- What it does: holds still the pin from which a sliding fork takes its movement, so that an eating arm's spoon stays level.
- Datum: the lift axis and the inner face of the upright plate that carries this part. The plate is aluminium, 8 mm thick.
- Pin: 4 mm, parallel to the lift axis, on a 10 mm radius, 119° up from the horizontal forward direction.
- The fork is 8 mm thick and slides between 12 and 20 mm from the plate. The pin must cross it.
- Around the axis the plate holds a bearing of 21 mm, flush, whose inner ring turns. A 13.4 mm shaft collar stands 1.5 mm out of it, and a 12 mm shaft runs on from there.
- A fixed bar with 14 mm sleeves crosses at 36 mm radius, 96° up.
- Load on the pin: 59 N along the fork's travel.
- 250 pieces a year.

The pin's place lies over a turning bearing, so the crank has to be screwed down further out and reach back. I mill a tapered lever from 6061. It has a 5.5 mm end radius at 27 mm from the axis and a 3.2 mm nose around the pin.

The nose comes to 6.8 mm from the axis and clears the 6 mm shaft radius. A relief 2 mm deep, of 13 mm radius, lifts it off the bearing. Without it the crank would rub on the turning inner ring.

The lever is 11.6 mm thick, which leaves 0.4 mm to the fork. The pin is pressed into a 3.98 mm hole. At mid-fork 59 N acts 4.4 mm from the crank's face: 260 N mm, or 41 MPa in the pin.

Two M3 countersunk screws, at 18 and 27 mm, keep their heads below the fork's path and stop the lever from turning.

CAD program (build123d, mm):

```python
"""Fixed crank."""

import math
from build123d import *

PIN_FIT = 0.02  # on the reamer of a bought pin: under if it is pressed, over if it is bonded
PASSING = 0.4  # between pieces that move past each other
CLEARANCE = {3: 3.4, 4: 4.5, 5: 5.5}
SUNK_HEAD = 2.24  # ISO 10642 head, in thread diameters
YOKE_GAP = 32
CRANK_R = 10
CRANK_ANGLE = 119
CRANK_PIN_D = 4
CRANK_SCREW_RS, CRANK_RELIEF = (18, 27), (26, 2)
FORK_T = 8
FORK_SIDE = FORK_T / 2 + PASSING
FIXED_CRANK_T = YOKE_GAP / 2 - FORK_SIDE


def polar(radius, angle):
    return radius * math.cos(math.radians(angle)), radius * math.sin(math.radians(angle))


def profile(path, plane=Plane.XZ):
    """A closed sketch through points. ((via), (end)) is an arc; a third number rounds that corner or, if negative, chamfers it."""
    with BuildSketch(plane) as sketch:
        with BuildLine():
            at = path[0][:2]
            for step in (*path[1:], path[0]):
                if isinstance(step[0], tuple):
                    ThreePointArc(at, *step)
                    at = step[1]
                elif step[:2] != at:
                    Line(at, step[:2])
                    at = step[:2]
        make_face()
        for x, y, size in (step for step in path if len(step) == 3):
            corner = sketch.vertices().sort_by_distance((x, y, 0))[0]
            fillet(corner, size) if size > 0 else chamfer(corner, -size)
    return sketch.sketch


def lever(near, near_r, far, far_r, angle):
    """Two circles at near and far along the angle, joined by their tangents."""
    lean = math.degrees(math.acos((near_r - far_r) / (far - near)))
    on = lambda centre, radius, turn: tuple(a + b for a, b in zip(polar(centre, angle), polar(radius, angle + turn)))
    return profile([on(near, near_r, -lean), on(far, far_r, -lean), (on(far, far_r, 0), on(far, far_r, lean)),
                    on(near, near_r, lean), (on(near, near_r, 180), on(near, near_r, -lean))], Plane.XY)


def facing(point, outward):
    """Where a hole enters a face, or a screw's head bears on it."""
    return Plane(point, z_dir=outward).location


def cut_hole(*steps):
    """Cuts a hole at the current locations from its (diameter, depth) steps."""
    points = [(0, -steps[0][1]), *((d / 2, -depth) for d, depth in steps)]
    points += [(0, points[-1][1])] * (steps[-1][0] > 0)
    add(Solid.revolve(Face(Wire.make_polygon([(r, 0, z) for r, z in points])), 360, Axis.Z), mode=Mode.SUBTRACT)


def plain_hole(d, depth):
    cut_hole((d, 0), (d, depth))


def sunk_hole(size, depth, below=0):
    head, d = SUNK_HEAD * size + 2 * below, CLEARANCE[size]
    cut_hole((head, 0), (d, (head - d) / 2), (d, depth))


CRANK_SCREWS = [polar(radius, CRANK_ANGLE) for radius in CRANK_SCREW_RS]

with BuildPart() as crank:
    extrude(lever(CRANK_R, 3.2, CRANK_SCREW_RS[1], 5.5, CRANK_ANGLE), -FIXED_CRANK_T, dir=(0, 0, 1))
    with Locations(polar(CRANK_R, CRANK_ANGLE)):
        Hole((CRANK_PIN_D - PIN_FIT) / 2)
    with Locations(*(facing((x, y, -FIXED_CRANK_T), (0, 0, -1)) for x, y in CRANK_SCREWS)):
        sunk_hole(3, FIXED_CRANK_T)
    plain_hole(*CRANK_RELIEF)

result = crank.part
```
